Each end of a heavy hose drum runs in a UCP210 pillow block, and each block needs a seat on top of its post.

Datum is the post's centre. The post is a rectangular steel tube, 101.6 mm along the machine and 50.8 mm across, cut square. The bearing's foot is 206 mm long and 60 mm wide, with two M16 bolts 159 mm apart along the machine. The bolts' nuts must be reachable from below, beside the post.

Allow 4 kN downward on each bearing, from the full drum and its belt. The posts belong to a welded frame that is galvanised as one and used outdoors in the wet. Two per machine, 80 a year.

The bolts stand 79.5 mm from the centre, but the post ends at 50.8 mm. The seat is therefore a small bridge that overhangs the post by enough to put a nut and spanner under each bolt.

A laser-cut S235 plate, 220 × 70 × 12.7 mm, does this without machining. It is 14 mm longer and 10 mm wider than the bearing's foot. If each bolt position carries 2 kN, the bending at the post's edge is 2 kN × 28.7 mm = 57 N·m, or 30 MPa in a section 70 mm wide and 12.7 mm thick. The holes lie outside that section.

They are 17.5 mm, which leaves 1.5 mm to line up the bearings after welding. The plate is welded on the post and galvanised with the frame. Corners have an 8 mm radius.

The part in build123d (millimetres):

```python
"""Bearing seat."""

import math
from collections import namedtuple
from build123d import *

SLAB = 12.7
CLEAR = {3: 3.4, 4: 4.5, 5: 5.5, 6: 6.6, 8: 9, 10: 11, 12: 13.5, 16: 17.5}
Via = namedtuple("Via", "x y")  # in an outline: a point that an arc passes through
BEARING_HOLES = 159
Z = Vector(0, 0, 1)
ON_BASE = (Align.CENTER, Align.CENTER, Align.MIN)


def sin(degrees):
    return math.sin(math.radians(degrees))


def tan(degrees):
    return math.tan(math.radians(degrees))


def stand(point, up=Z, x=None):
    """A place whose z axis points along up."""
    return Plane(point, x_dir=x, z_dir=up).location


def outline(points, plane=Plane.XY):
    """A face through corners (x, y), rounded corners (x, y, radius) and arcs (Via)."""
    runs = []
    for before, here, after in zip([points[-1], *points], points, [*points[1:], points[0]]):
        corner = Vector(here[:2])
        if len(here) == 3:
            a, b = (Vector(before[:2]) - corner).normalized(), (Vector(after[:2]) - corner).normalized()
            half, r = a.get_angle(b) / 2, here[2]
            runs.append([corner + a * (r / tan(half)), corner + (a + b).normalized() * (r / sin(half) - r), corner + b * (r / tan(half))])
        elif isinstance(here, Via):
            runs.append([Vector(before[:2]), corner, Vector(after[:2])])
        else:
            runs.append([corner])
    edges = []
    for run, following in zip(runs, [*runs[1:], runs[0]]):
        if len(run) == 3:
            edges.append(Edge.make_three_point_arc(*run))
        if (following[0] - run[-1]).length > 1e-4:
            edges.append(Edge.make_line(run[-1], following[0]))
    return Face(Wire(edges)).transform_shape(plane.reverse_transform)


def oblong(x0, x1, y0, y1, r=None):
    return [(x, y, r) if r else (x, y) for x, y in ((x0, y0), (x1, y0), (x1, y1), (x0, y1))]


def pad(points, z0, z1, plane=Plane.XY, mode=Mode.ADD):
    extrude(outline(points, plane.offset(z0)), amount=z1 - z0, dir=plane.z_dir, mode=mode)


def boss(d, length, point=(0, 0, 0), up=Z, mode=Mode.ADD):
    with Locations(stand(point, up)):
        Cylinder(d / 2, length, align=ON_BASE, mode=mode)


def hole(d, depth, point=(0, 0, 0), into=Z):
    boss(d, depth, point, into, Mode.SUBTRACT)


points = oblong(-110, 110, -35, 35, 8)
t = SLAB
holes = [(s * BEARING_HOLES / 2, 0, CLEAR[16]) for s in (-1, 1)]

with BuildPart() as part:
    pad(points, -t / 2, t / 2)
    for x, y, d in holes:
        hole(d, t, (x, y, -t / 2))

result = part.part
```
